Hollow shaft of a robot wrist's motor, 9,000 a year. It drives the gear's cam at up to 3,030 rpm and 1.1 N m; a tube of 14 mm, which turns slowly with the gear's output, runs through it.

Places along the shaft, from the front bearing's outer face:
- 0 to 7 mm: ball bearing, 20 mm bore, inner ring 23.8 mm across.
- 8 to 17 mm: cam, 22 mm bore, key 3 × 3 × 8 mm.
- 21 to 28 mm: second bearing, same size, fitted from the rear.
- 36.5 to 52.5 mm: rotor, 19 mm bore, bonded.
- 69 to 76 mm: brake clutch, 18 mm bore. Its two plates have flats 16.9 mm apart and pass on 0.7 N m. A 1 mm shim and a spring 2.5 mm long press it from the front with 80 N. When the brake catches at 3,030 rpm, the blow also bears sideways on the shaft, with about 1.6 kN at 72.5 mm.
- From 80.7 mm: encoder ring, 18 mm bore, to 84.7 mm.

The grease in the gear must not creep past the bearings.

A 15 mm bore leaves 0.5 mm round the tube, and the 18 mm clutch bore limits the outside. Little wall remains: 1 mm under the circlip grooves and 0.9 mm behind the flats. Tempered 42CrMo4 suits such thin walls with edges that bear load. At the grooves 0.7 N m gives only about 2 MPa. The brake's blow weighs more: 1.6 kN, 36 mm behind the step at the rotor's front, bends the 18.94 mm section there with 58 N m, or about 140 MPa. At the front groove it is 13 N m, or about 70 MPa. The steel yields above 650 MPa, which leaves room for the notches.

The shaft is turned from tube, the keyseat and flats are milled, and the seats are ground. Diameters fall away on both sides of a 23.6 mm collar. Cam and front bearing go on from the front; rear bearing, rotor and brake from the rear. The 22 mm cam seat is also the front bearing's shoulder.

Both bearing seats are ground 0.01 mm over 20 mm, a light press that closes the way for grease. The rotor's seat is 18.94 mm, which leaves 0.06 mm for adhesive, and a step places it. Two circlips hold the brake's stack and take its spring force.

The part in CadQuery (millimetres):

```python
"""Small motor shaft. The front bearing's outer face lies at z = -53.35, and z rises toward the encoder ring."""

import cadquery as cq

LEAD_IN = 0.5
GLUE_GAP = 0.06
TIGHT = 0.03

lip = 58.85  # port axis to the output end
gear = (20, 28, 16, 9)  # catalogue size, length, width of the outer ring, width of the cam
plate = 4  # gear end plate
bearing = ("6804", 20, 32, 7, 23.8)  # name, bore, outside, width, inner ring's outside
shoulder = 1  # height of the step that the front bearing lies against
motor = (29, 18, 16, 4)  # radii of stator and air gap, stack, end winding
board_z = 7.5

PLATE_LIP, SPRING_GAP = 2, 1.5
SHAFT_BORE, SHAFT_TAIL, KEY = 15, 18, (8, 3, 1.8)  # key: long, square, deep in the shaft
BOARD_POST = 15
BOARD = 1.6
CARRIER = 3
STAR = 2
SHAFT_FLATS = 16.8
LINING, PRESSURE_PLATE, BRAKE_SPRING, BRAKE_SHIM = 1, 1.5, (18.5, 25, 2.5), (25, 1)  # spring: bore, outside, fitted; shim: outside, thick
CLUTCH = STAR + 2 * (LINING + PRESSURE_PLATE)
CIRCLIP, CIRCLIP_GROOVE = 1.2, (17, 1.3)  # DIN 471 for an 18 mm shaft
BRAKE_DROP = 5
CODE_RING_TOP = 4.2

gear_front = 5 - lip
web_z = gear_front + gear[1] + plate
front_bearing = gear_front + 0.5
pilot_end = front_bearing + bearing[3]
cam_z = pilot_end + 1
cam_r = bearing[1] / 2 + shoulder  # its seat on the shaft
rear_bearing = web_z - PLATE_LIP - SPRING_GAP - bearing[3]
stack_z = web_z + 1 + motor[3]
carrier_z = board_z + BOARD + BOARD_POST
brake_z = carrier_z - BRAKE_DROP
flats_z = brake_z - CLUTCH / 2 - 1
shaft_end = carrier_z + CARRIER + CODE_RING_TOP

# Their lower walls. Shim, spring and the star's clutch lie between the two circlips, and press each against its groove's far wall.
circlip_grooves = (
    brake_z - CLUTCH / 2 - BRAKE_SPRING[2] - BRAKE_SHIM[1] - CIRCLIP,
    brake_z + CLUTCH / 2 + CIRCLIP - CIRCLIP_GROOVE[1],
)

# Seats from the output back: bearing, cam, collar, bearing, rotor, then the tail for brake and encoder.
r, cam_end, tail_z = bearing[1] / 2, cam_z + gear[3], circlip_grooves[0] - 1.5
seat, cam, collar = r + TIGHT / 5, cam_r + TIGHT / 2, cam_r + 0.8
rotor, tail = r - 0.5 - GLUE_GAP / 2, SHAFT_TAIL / 2
cam_edge = 0.3

shaft = (
    cq.Workplane("XZ")
    .polyline([
        (SHAFT_BORE / 2, front_bearing),
        (seat - LEAD_IN, front_bearing),
        (seat, front_bearing + LEAD_IN),
        (seat, pilot_end),
        (cam - cam_edge, pilot_end),
        (cam, pilot_end + cam_edge),
        (cam, cam_end),
        (collar, cam_end),
        (collar, rear_bearing),
        (seat, rear_bearing),
        (seat, stack_z),
        (rotor, stack_z),
        (rotor, tail_z),
        (tail, tail_z),
        (tail, shaft_end - LEAD_IN),
        (tail - LEAD_IN, shaft_end),
        (SHAFT_BORE / 2, shaft_end),
    ])
    .close()
    .revolve(360, (0, 0, 0), (0, 1, 0))
)

for z in circlip_grooves:
    groove = (
        cq.Workplane("XY", origin=(0, 0, z))
        .circle(SHAFT_TAIL)
        .circle(CIRCLIP_GROOVE[0] / 2)
        .extrude(CIRCLIP_GROOVE[1])
    )
    shaft = shaft.cut(groove)

key = (
    cq.Workplane("YZ", origin=(cam_r - KEY[2], 0, cam_z + gear[3] / 2))
    .slot2D(KEY[0], KEY[1], 90)
    .extrude(KEY[1])
)
shaft = shaft.cut(key)

flats = (
    cq.Workplane("XY", origin=(0, 0, flats_z))
    .pushPoints([(SHAFT_FLATS / 2 + 1, 0), (-SHAFT_FLATS / 2 - 1, 0)])
    .box(2, SHAFT_TAIL, shaft_end - flats_z, centered=(True, True, False))
)
shaft = shaft.cut(flats)

result = shaft
```
